This plate turns on a pan servo's horn and carries two posts that hold a second servo above it. Take the pan axis as origin. The four-arm horn below has arms 3.3 mm thick, with screw holes at radius 19.4 mm at 45 and 225 degrees and 18.5 mm at 135 and 315 degrees; its #2 screws are 9.5 mm long with heads 1.6 mm high, and its M3 centre screw, with a head 5.6 mm across, is driven from above. The posts stand at x = -14 and x = 34, with soles 6.2 mm wide from y = -8.3 to 9.2. Each has a 3.8 mm peg, 2 mm long, at y = -4.3 and takes a 12.7 mm #4 screw from below at y = 1.8. The upper servo's case hangs 2.7 mm above the soles. Expect 0.94 N m about the axis when the pan servo stalls, and as much in bending when the upper one does, indoors. We need 1,000 a year.

The horn screws set the thickness. In 6.35 mm ABS sheet a 9.5 mm screw goes 3.15 mm into the 3.3 mm arm and doesn't come through. The plate is routed, with every pocket cut from the upper face.

Each post gets a seat 0.8 mm deep and 6.6 mm wide, which keeps it nearly square. Any deeper than 1.1 mm and the upper servo would touch the horn screws' heads; this leaves 0.3 mm. A blind 4 mm hole takes the peg, with 3 mm of plastic left under it. The post screw's hole is only 3.3 mm, too small for the peg, so a post fitted back to front won't sit flat.

The plate is 34 mm wide, which leaves at least 1.8 mm outside each horn screw hole. It runs out to x = 39.3, 2.2 mm past the far post, and the nose is wider at the back, to y = 12.5, to carry that post's heel. A 10 mm hole passes the centre screw and its driver.

CAD program (build123d, mm):

```python
"""Pan plate. Smooth face on z = 0, pan axis at the origin."""

from math import cos, radians, sin
from build123d import *

SHEET = 6.35
ACCESS_D = 10  # passes the horn's centre screw and its driver
CLEAR_2, CLEAR_4 = 2.6, 3.3  # clearance holes for #2 and #4 screws
SINK_ANGLE = 82
PAN_W, PAN_NOSE = 34, 39.3  # pan plate: width, and length from the pan axis toward the far post
PAN_TAPER_FROM, PAN_NOSE_FRONT, PAN_NOSE_R = 13, 7, 1
PAN_NOSE_BACK = 12.5  # the nose is wider at the back, under the far post's heel
PAN_TAIL, PAN_TAIL_R = 19.5, 4
SEAT_DEPTH, SEAT_PLAY, SEAT_R, SEAT_RUN_OUT = 0.8, 0.4, 1.6, 1.2  # flat pockets in the grain that clock the posts
PEG_HOLE_D, PEG_HOLE_DEPTH, PEG_HOLE_MOUTH = 4, 2.5, 4.6  # blind, in each seat; it locates the post's peg
POST_W = 6.2
POST_D = 10.1
FOOT_L = 17.5
FOOT_PILOT_AT = POST_D  # the post's screw, from the post's front; 0.5 from the middle of what the sole bears on
PEG_AT = 4
POST_SETBACK = 8.3  # the posts' fronts lie this far in front of the pan axis
ARMS = ((23, 19.4), (21.2, 18.5))  # long and short pair: reach, outer hole
HORN_TURN = 45  # the arms lie on the plate's diagonals
CASE_MID = -10  # middle of the upper servo's case in that servo's own x, which runs against the plate's: x = 10 here
EAR_PITCH_L = 48
POST_XS = [-CASE_MID + side * EAR_PITCH_L / 2 for side in (-1, 1)]  # on the pan plate


def polar(radius, angle):
    return radius * cos(radians(angle)), radius * sin(radians(angle))


def horn_holes(turn):
    """The four outer holes of a horn whose long arms lie at that angle."""
    return [polar(ARMS[k % 2][1], turn + 90 * k) for k in range(4)]


def pan_plate_outline():
    with BuildSketch() as outline:
        Polygon((-PAN_TAIL, -PAN_W / 2), (PAN_TAPER_FROM, -PAN_W / 2), (PAN_NOSE, -PAN_NOSE_FRONT), (PAN_NOSE, PAN_NOSE_BACK), (PAN_TAPER_FROM, PAN_W / 2), (-PAN_TAIL, PAN_W / 2), align=None)
        corners = outline.vertices().sort_by_distance((PAN_NOSE, -PAN_NOSE_FRONT, 0))
        fillet(corners[1:], PAN_TAIL_R)
        fillet(outline.vertices().sort_by_distance(corners[0])[0], PAN_NOSE_R)
    return outline.sketch


def post_seat(x):
    with BuildSketch() as seat:
        with Locations((x, FOOT_L / 2 - POST_SETBACK)):
            RectangleRounded(POST_W + SEAT_PLAY, FOOT_L + 2 * SEAT_RUN_OUT, SEAT_R)
    return seat.sketch


with BuildPart() as plate:
    extrude(pan_plate_outline(), amount=SHEET, dir=(0, 0, 1))
    for x in POST_XS:
        extrude(Pos(Z=SHEET) * post_seat(x), amount=-SEAT_DEPTH, mode=Mode.SUBTRACT)
    Hole(ACCESS_D / 2)
    with Locations(*horn_holes(HORN_TURN)):
        Hole(CLEAR_2 / 2)
    with Locations(*[(x, FOOT_PILOT_AT - POST_SETBACK) for x in POST_XS]):
        Hole(CLEAR_4 / 2)
    with Locations(*[(x, PEG_AT - POST_SETBACK, SHEET - SEAT_DEPTH) for x in POST_XS]):
        CounterSinkHole(PEG_HOLE_D / 2, PEG_HOLE_MOUTH / 2, PEG_HOLE_DEPTH, SINK_ANGLE)

result = plate.part
```
